A hollow sun gear links the two stages of a robot joint's gearing and carries 32 N m at peak. Levels count forward from the rear face of the first-stage carrier, which is 1.9 mm thick and drives the gear through 30 internal teeth between diameters of 22.4 and 24.4 mm. That carrier has no bearing of its own: only its planets hold it, and it can float with the gear within their play. Three planets of 39 teeth, module 0.8 and 20°, stand 27.6 mm off the axis and are 8 mm wide, from 4.35 to 12.35. A thrust washer limits the gear at 12.4, and a boss 21.4 mm across at −0.05. A fixed-centre tube of 17.6 mm passes through, and the gear must be free to float round it so that the planets share the load. It runs in grease. 1,000 a year, in a shop that can't grind flanks.

The centre distance asks for 30 teeth. I let the same teeth run the full 12.35 mm and only turn their tips down to 24.43 mm over the first 1.9 mm. That makes the spline, so one hobbing pass cuts gear and drive together. The spline is pressed into the carrier and sees 32 / 0.0117 = 2.7 kN over 30 teeth, about 48 MPa.

The bore is 18.1 mm, which leaves 0.25 mm round the tube for floating and 1.95 mm of wall under the tooth roots.

At the peak each planet's teeth push with nearly 900 N, so the flanks must be hard: 16MnCr5, case-hardened. The case is kept thin, because the flanks can't be ground afterwards and must not distort. Bore, spline tips and both faces are ground. The length leaves 0.05 mm of end play at the washer.

CAD program (build123d, mm):

```python
"""Second sun."""

import math
from build123d import *

EDGE = 0.2
LEAD = 0.3  # lead-in chamfer
PRESS = 0.03  # interference between made pieces
END_PLAY = 0.05  # at each thrust washer, set by choosing its thickness
RUN_GAP = 0.3  # between pieces that turn past each other
MODULE, PRESSURE_ANGLE = 0.8, 20
SUN_TEETH = 30
THINNING = 0.04  # off each tooth: half the backlash of a mesh
SUN_TIP_D = MODULE * (SUN_TEETH + 2)
SPLINE_D = 24.4
SHIM_T = 0.2
GEAR_TOP_Z = 41.7
NEEDLE_BEARING_L = 8  # width
PLANET2_W = NEEDLE_BEARING_L
PLANET2_Z = GEAR_TOP_Z - SHIM_T - END_PLAY - PLANET2_W
PLANET1_W = 4
PLANET1_Z = 24.8
CARRIER1_Z = PLANET1_Z + PLANET1_W + RUN_GAP
CARRIER1_T = 1.9
SUN2_BORE = 18.1
SUN2_L = PLANET2_Z + PLANET2_W - CARRIER1_Z


def corners(outline):
    """The (radius, z) points of an outline of (diameter, z) or (diameter, z, chamfer)."""
    plain, points = [Vector(p[0] / 2, p[1]) for p in outline], []
    for k, p in enumerate(outline):
        here, beside = plain[k], (plain[k - 1], plain[(k + 1) % len(plain)])
        points += [here + (q - here).normalized() * p[2] for q in beside] if len(p) > 2 else [here]
    return [(round(p.X, 4), round(p.Y, 4)) for p in points]


def half_section(outline):
    with BuildSketch(Plane.XZ) as sketch:
        with BuildLine():
            Polyline(corners(outline), close=True)
        make_face()
    return sketch.sketch


def tooth_flanks(teeth, inner_d, outer_d, thicker, steps=2):
    """For each involute tooth its rising and its falling flank as points; the first tooth lies on +x."""
    alpha = math.radians(PRESSURE_ANGLE)
    base = MODULE * teeth / 2 * math.cos(alpha)
    involute = lambda a: math.tan(a) - a
    half = lambda r: (math.pi / 2 + thicker / MODULE) / teeth + involute(alpha) - involute(math.acos(min(base / r, 1)))
    radii = [(inner_d + (outer_d - inner_d) * k / steps) / 2 for k in range(steps + 1)]
    at = lambda r, a: (r * math.cos(a), r * math.sin(a))
    middles = [2 * math.pi * k / teeth for k in range(teeth)]
    return [([at(r, a - half(r)) for r in radii], [at(r, a + half(r)) for r in radii[::-1]]) for a in middles]


def toothed(teeth, inner_d, outer_d, thicker, z=0):
    flanks = tooth_flanks(teeth, inner_d, outer_d, thicker)
    with BuildSketch(Plane.XY.offset(z)) as sketch:
        with BuildLine():
            for (rise, fall), (following, _) in zip(flanks, flanks[1:] + flanks[:1]):
                ThreePointArc(*rise)
                RadiusArc(rise[-1], fall[0], -outer_d / 2)
                ThreePointArc(*fall)
                Line(fall[-1], following[0])
        make_face()
    return sketch.sketch


def sun_outline(bore, spline_d, spline, length):
    """From the bore's rear edge to the front edge of the teeth."""
    return [(bore, 0, EDGE), (spline_d, 0, LEAD), (spline_d, spline), (SUN_TIP_D, spline), (SUN_TIP_D, length, LEAD)]


SPLINE2_D = SPLINE_D + PRESS
SECOND_SUN = [*sun_outline(SUN2_BORE, SPLINE2_D, CARRIER1_T, SUN2_L), (SUN2_BORE, SUN2_L, LEAD)]
blank = SECOND_SUN
teeth = SUN_TEETH

with BuildPart() as gear:
    revolve(half_section(blank), Axis.Z)
    extrude(toothed(teeth, MODULE * (teeth - 2.5), MODULE * (teeth + 2.25), -THINNING), max(p[1] for p in blank), dir=(0, 0, 1), mode=Mode.INTERSECT)

result = gear.part
```
